The emergency stop button on a warehouse robot's rear door is too tall to mount on the door's face. It needs a sunk seat.

- Door: mild steel sheet, 2 mm thick, bowed outward at a radius of 1,085 mm, with a round hole of 50.2 mm.
- Button: 22 mm barrel, clamped by a nut from behind. Its head is 40 mm across and its top is 39 mm above the seat.
- The head should stand out of the door far enough to be struck with a palm, but by no more than 20 mm.
- Fingers must be able to grip and turn the head to release it.
- A hard blow on the button must go into the door without loosening anything.
- 300 a year.

A blow must pass into the door, so the pocket is a steel cup welded to the door's back. S235 welds to the sheet without trouble, and a round cup is a plain turning job.

The seat lies 24 mm below the door's face, which leaves 15 mm of the button standing out. The cup is 48 mm inside, 4 mm clear of the head all round. Wall and floor are 3 mm thick, and the floor has a 22.3 mm hole for the barrel.

At the mouth the wall steps down to a spigot of 50 mm, 1.5 mm long. It centres the cup in the door's hole and ends below the outer face, so nothing stands proud there. The 54 mm shoulder behind it rests against the sheet, and the weld round it carries the blow. The door's bow is 0.3 mm deep over that width, and the shoulder's height allows for it.

The part in FreeCAD (millimetres):

```python
"""Rear pocket."""

import math
import FreeCAD as App
import Part
from FreeCAD import Vector

END_R = 1085
POCKET_WALL = 3
DOOR_T = 2
REAR_POCKET_D, REAR_POCKET_DEPTH, BUTTON_HOLE = 48, 24, 22.3
POCKET_SPIGOT_D, POCKET_SPIGOT_L = 50, 1.5


def sag(half_chord):
    """How far the bowed end falls away over that distance."""
    return END_R - math.sqrt(END_R**2 - half_chord**2)


def half_section(points):
    corners = [Vector(r, 0, z) for r, z in points]
    return Part.Face(Part.makePolygon(corners + corners[:1]))


def eased(*points):
    """The (radius, z) corners of a turned section; a third number chamfers that corner."""
    out = []
    for before, corner, after in zip(points[-1:] + points, points, points[1:] + points[:1]):
        if len(corner) == 2:
            out.append(corner)
            continue
        here = Vector(corner[0], corner[1], 0)
        for p in (before, after):
            along = Vector(p[0], p[1], 0) - here
            eased_point = here + along * (corner[2] / along.Length)
            out.append((eased_point.x, eased_point.y))
    return out


POCKET_SHOULDER = REAR_POCKET_DEPTH - DOOR_T - sag(REAR_POCKET_D / 2 + POCKET_WALL)
REAR_POCKET_SECTION = eased((BUTTON_HOLE / 2, -POCKET_WALL), (REAR_POCKET_D / 2 + POCKET_WALL, -POCKET_WALL, 1), (REAR_POCKET_D / 2 + POCKET_WALL, POCKET_SHOULDER), (POCKET_SPIGOT_D / 2, POCKET_SHOULDER),
                            (POCKET_SPIGOT_D / 2, POCKET_SHOULDER + POCKET_SPIGOT_L, 0.3), (REAR_POCKET_D / 2, POCKET_SHOULDER + POCKET_SPIGOT_L), (REAR_POCKET_D / 2, 0), (BUTTON_HOLE / 2, 0))

pocket = half_section(REAR_POCKET_SECTION).revolve(Vector(0, 0, 0), Vector(0, 0, 1), 360)

result = pocket
Part.show(result)
```
